The brake cam of a rope descender rocks through 55° on a fixed steel axle, and this part is the bearing between them. Heights are from the top of the body's boss.

- Axle: 15.87 mm journal from 0 to 11.0 mm, then the underside of a 19 mm head. The corner below the head is not dead sharp.
- Boss: aluminium, 20 mm across, its face at 0.
- Cam: hardened steel with an 18.00 mm bore from 1.0 to 10.8 mm. Below the bore there is a 20.6 mm recess, above it a 19.5 mm one.
- Load: 6.7 kN across the axle. While the brake is being opened the cam is also tilted, and the cam itself must not rub on boss or head.
- End play between boss and head: 0.05 to 0.1 mm.
- Wet and gritty, with a drop of oil now and then.
- 4,000 a year.

Steel would gall on the steel axle in the wet, so the bearing is phosphor bronze, turned from bar with bore and seat in one chucking. The mean pressure is 6,700 / (15.9 × 10.9) = 39 MPa.

The seat is 18.07 mm, a 0.07 mm press fit in the cam. I bore it to 16.00 mm and let the press close it by about that much, which leaves some 0.06 mm on the journal. The top end tapers to 17.7 mm.

Tilt is the harder load, and the two ends take it. A 20 mm flange, 1 mm thick, runs on the boss and sets how far the bush goes in. The other end stands 0.13 mm proud of the cam's bore, so bronze, not the cam, runs under the axle's head. The length of 10.93 mm leaves 0.07 mm of end play. A 0.15 mm chamfer in the bore clears the corner below the head.

CAD program (CadQuery, mm):

```python
"""Cam bush, upright along Z. The face of the body's boss, the brief's zero, is at Z = 25."""

import cadquery as cq

TOP = 38
TIGHT = 0.07
BOSS_D, BOSS_TOP = 20, 25  # lengthens the axle's seat
AXLE_D = 16
HEAD_T = 2
BUSH_D = 18
BUSH_FLANGE = 1
BUSH_END_PLAY, BUSH_CHAMFER = 0.07, 0.15  # the bush's two ends take the cam's tilt while the brake is being opened
BUSH_TOP = TOP - HEAD_T - BUSH_END_PLAY
BUSH = [(BUSH_D - 0.3, BUSH_TOP), (BUSH_D + TIGHT, TOP - HEAD_T - 1), (BUSH_D + TIGHT, BOSS_TOP + BUSH_FLANGE),
        (BOSS_D, BOSS_TOP + BUSH_FLANGE), (BOSS_D, BOSS_TOP)]
profile = [(AXLE_D, BUSH_TOP - BUSH_CHAMFER), (AXLE_D + 2 * BUSH_CHAMFER, BUSH_TOP), *BUSH, (AXLE_D, BOSS_TOP)]

result = (
    cq.Workplane("XZ")
    .polyline([(d / 2, z) for d, z in profile])
    .close()
    .revolve(360, (0, 0, 0), (0, 1, 0))
)
```
